Under a drum throne's seat, this part joins the plywood board to a 22.2 mm post and lets the player take the seat off by hand. Measured down from its seating face under the board, four M6 screws sit on an 85 mm radius at 90 degrees; the post's top must stop 5 mm down and its plain length ends 44 mm down; an M8 hand screw 33.3 mm down turns in a 13 mm nut and pushes a jaw 12.6 mm wide and 40.5 mm high, with a 7.4 mm nose, against the post; and a 42 mm collar comes up to 55 mm down at the lowest seat height. It carries 1,860 N up to 90 mm off centre, mass matters because the throne is carried, and 5,000 are made a year.

With the load out over one arm, its end takes 1,860/4 + 1,860 × 90/(2 × 85) = 1,450 N, or 91 N m at the socket. A die casting in aluminium A380 can put metal where that moment is and stay light.

Four 6 mm arms run to the screws. Under each, a 5 mm rib falls from 24 mm deep at the socket to 6 mm near its end, so the stress stays near 110 N/mm² along the arm, by estimate, against a yield of about 160 N/mm².

The socket is 45 mm across and 55 mm high, and lands on the collar as the lower stop. Its 22.35 mm bore is 50 mm deep, so the post bottoms 5 mm under the board. Sector-shaped hollows keep its wall even.

The nut and jaw drop into a pocket from above, and the board shuts it. A narrower slot passes only the jaw's nose, so the jaw stays in when the seat is off. A stepped groove marks the socket's outside.

CAD program (FreeCAD, mm):

```python
"""Seat bracket: z = 0 is the socket's lower end and z points up, so the seating face is at z = 55; the clamp points along +x."""

import FreeCAD as App
import Part
from FreeCAD import Vector
from math import acos, atan, cos, degrees, pi, radians, sin, tan

SPINDLE_Z = 82
POST_TOP = 249
STUD_D = 8
SOCKET_D, SOCKET_Z, SOCKET_H = 45, 281, 55
SOCKET_BORE, SOCKET_DEEP = 22.35, SPINDLE_Z + POST_TOP - SOCKET_Z  # takes the 7/8 in post
ARMS, BOLT_R, ARM_T, ARM_ROOT, ARM_END = (45, 135, 225, 315), 85, 6, 34, 22
RIB_T, RIB_H, RIB_OUT, RIB_END_H = 5, 24, 78, 6
CLAMP_Z = 21.7
JOINT_WAY, JOINT_W, JOINT_FLOOR = 228, 1.5, 20.5
JOINT = [(-7.5, -1), (-7.5, 14.5), (7.5, 14.5), (7.5, 19.5)]  # the stepped groove in the socket's outside, JOINT_WAY degrees round from the clamp
JAW_NOSE = 7.4
JAW_NECK = 14
JAW_Z = 14
NUT_FACE, HOUSE_OUT, HOUSE_W = 26, 29, 20  # the captive nut's pocket
DRAFT = 1.5
BOLT_HOLE = 6.6


def turned(way, x, y=0):
    """The point (x, y) turned about the origin by way degrees."""
    a = radians(way)
    return (x * cos(a) - y * sin(a), x * sin(a) + y * cos(a))


def outline(z, pieces):
    """A closed wire at height z; a piece has two points for a line, three for an arc."""
    edges = []
    for piece in pieces:
        points = [Vector(x, y, z) for x, y in piece]
        curve = Part.Arc(*points) if len(points) == 3 else Part.LineSegment(*points)
        edges.append(curve.toShape())
    return Part.Wire(edges)


def rounded(x, z, length, width, r):
    """A rectangle with rounded corners and its middle at (x, 0, z)."""
    a, b = length / 2 - r, width / 2 - r
    corners = []
    for way, cx, cy in ((0, a, b), (90, -a, b), (180, -a, -b), (270, a, -b)):
        arc = [turned(way + step, r) for step in (0, 45, 90)]
        corners.append([(x + cx + px, cy + py) for px, py in arc])
    pieces = []
    for i in range(4):
        pieces += [(corners[i - 1][2], corners[i][0]), corners[i]]
    return outline(z, pieces)


def drafted_block(x, z, length, width, r, depth):
    """A rounded block that goes down from z and narrows by the draft."""
    slant = depth * tan(radians(DRAFT))
    top = rounded(x, z, length, width, r)
    bottom = rounded(x, z - depth, length - 2 * slant, width - 2 * slant, r - slant)
    return Part.makeLoft([top, bottom], True)


def slot(x0, x1, r, z):
    """A round-ended slot along x, with the centres of its ends at x0 and x1."""
    return outline(z, [
        ((x0, -r), (x1, -r)),
        ((x1, -r), (x1 + r, 0), (x1, r)),
        ((x1, r), (x0, r)),
        ((x0, r), (x0 - r, 0), (x0, -r)),
    ])


def arc_slot(start, end, width, z):
    """The outline of a round-ended slot along the middle of the socket's wall."""
    middle = (SOCKET_D + SOCKET_BORE) / 4
    inner, outer = middle - width / 2, middle + width / 2
    half = (start + end) / 2
    return outline(z, [
        (turned(start, outer), turned(half, outer), turned(end, outer)),
        (turned(end, outer), turned(end, middle, width / 2), turned(end, inner)),
        (turned(end, inner), turned(half, inner), turned(start, inner)),
        (turned(start, inner), turned(start, middle, -width / 2), turned(start, outer)),
    ])


def ring_pockets(z, depth, sectors=((48, 118), (152, 208), (242, 312))):
    """Sector-shaped hollows that keep the socket's wall thin."""
    floor_w = 5.6 - 2 * abs(depth) * tan(radians(2))
    return [
        Part.makeLoft([arc_slot(start, end, 5.6, z), arc_slot(start, end, floor_w, z + depth)], True)
        for start, end in sectors
    ]


def top_pockets():
    slant = (SOCKET_H - JAW_Z) * tan(radians(DRAFT))
    pockets = ring_pockets(SOCKET_H, -26)
    for x0, x1, w in ((JAW_NECK - 0.2, NUT_FACE - 0.4, 13.2), (9, JAW_NECK + 1, JAW_NOSE + 0.3)):
        pockets.append(
            drafted_block((x0 + x1) / 2, SOCKET_H, x1 - x0 + 2 * slant, w + 2 * slant, 1.3, SOCKET_H - JAW_Z)
        )
    return pockets


def arm_plate():
    """The plate and its four arms."""
    plate_r = HOUSE_OUT + 5
    lean = atan((ARM_ROOT - ARM_END) / 2 / BOLT_R)
    # half the angle that an arm takes up on the plate's rim
    meet = degrees(pi / 2 - lean - acos(ARM_ROOT / 2 * cos(lean) / plate_r))
    pieces = []
    for way in ARMS:
        right, left = turned(way, BOLT_R, -ARM_END / 2), turned(way, BOLT_R, ARM_END / 2)
        pieces += [
            (turned(way - meet, plate_r), right),
            (right, turned(way, BOLT_R + ARM_END / 2), left),
            (left, turned(way + meet, plate_r)),
            (turned(way + meet, plate_r), turned(way + 45, plate_r), turned(way + 90 - meet, plate_r)),
        ]
    top = outline(SOCKET_H, pieces)
    # join=2 extends the edges until they meet
    bottom = top.makeOffset2D(-ARM_T * tan(radians(3)), join=2).Wires[0].translated(Vector(0, 0, -ARM_T))
    return Part.makeLoft([top, bottom], True)


def bracket_casting():
    rib_l = RIB_OUT - SOCKET_D / 2 + 3.5
    run, rise = RIB_OUT - SOCKET_D / 2, RIB_H - RIB_END_H
    corners = [
        Vector(SOCKET_D / 2 - run, -RIB_T, -RIB_H - ARM_T - rise),
        Vector(RIB_OUT + run, -RIB_T, -RIB_END_H - ARM_T + rise),
        Vector(SOCKET_D / 2 - run, -RIB_T, -RIB_END_H - ARM_T + rise),
    ]
    above = Part.Face(Part.makePolygon(corners + corners[:1])).extrude(Vector(0, 2 * RIB_T, 0))
    rib_deep = RIB_H + ARM_T + 2
    x0, x1 = RIB_OUT - rib_l + RIB_T / 2, RIB_OUT - RIB_T / 2
    rib = Part.makeLoft([
        slot(x0, x1, RIB_T / 2, 0),
        slot(x0, x1, RIB_T / 2 - rib_deep * tan(radians(DRAFT)), -rib_deep),
    ], True)
    rib = rib.common(above).translated(Vector(0, 0, SOCKET_H))
    socket = Part.makeCone(SOCKET_D / 2, SOCKET_D / 2 + 0.7, SOCKET_H)
    socket = socket.makeFillet(1, [e for e in socket.Edges if e.BoundBox.ZMax < 1])
    bracket = arm_plate().fuse(socket)
    for way in ARMS:
        bracket = bracket.fuse(rib.rotated(Vector(0, 0, 0), Vector(0, 0, 1), way))
    # the clamp's housing
    housing = drafted_block(
        HOUSE_OUT + 1 - HOUSE_W / 2, SOCKET_H, HOUSE_W, HOUSE_W + 2, 3, SOCKET_H - JAW_Z + 3
    )
    bracket = bracket.fuse(housing).removeSplitter()
    for pocket in top_pockets() + ring_pockets(0, 25) + ring_pockets(0, JAW_Z - 4, [(-16, 16)]):
        bracket = bracket.cut(pocket)
    return bracket


bore = Part.makeCylinder(SOCKET_BORE / 2, SOCKET_DEEP)
bolt_holes = [
    Part.makeCylinder(BOLT_HOLE / 2, SOCKET_H + 1, Vector(*turned(way, BOLT_R), 0))
    for way in ARMS
]
stud_hole = Part.makeCylinder(STUD_D / 2 + 0.5, 6, Vector(HOUSE_OUT + 1, 0, CLAMP_Z), Vector(-1, 0, 0))
joint_line = Part.makePolygon([Vector(JOINT_FLOOR, y, z) for y, z in JOINT])
joint = (
    Part.Face(joint_line.makeOffset2D(JOINT_W / 2).Wires[0])
    .extrude(Vector(3, 0, 0))
    .rotated(Vector(0, 0, 0), Vector(0, 0, 1), JOINT_WAY)
)

result = bracket_casting()
for tool in [bore] + bolt_holes + [stud_hole, joint]:
    result = result.cut(tool)
result = result.removeSplitter()
Part.show(result)
```
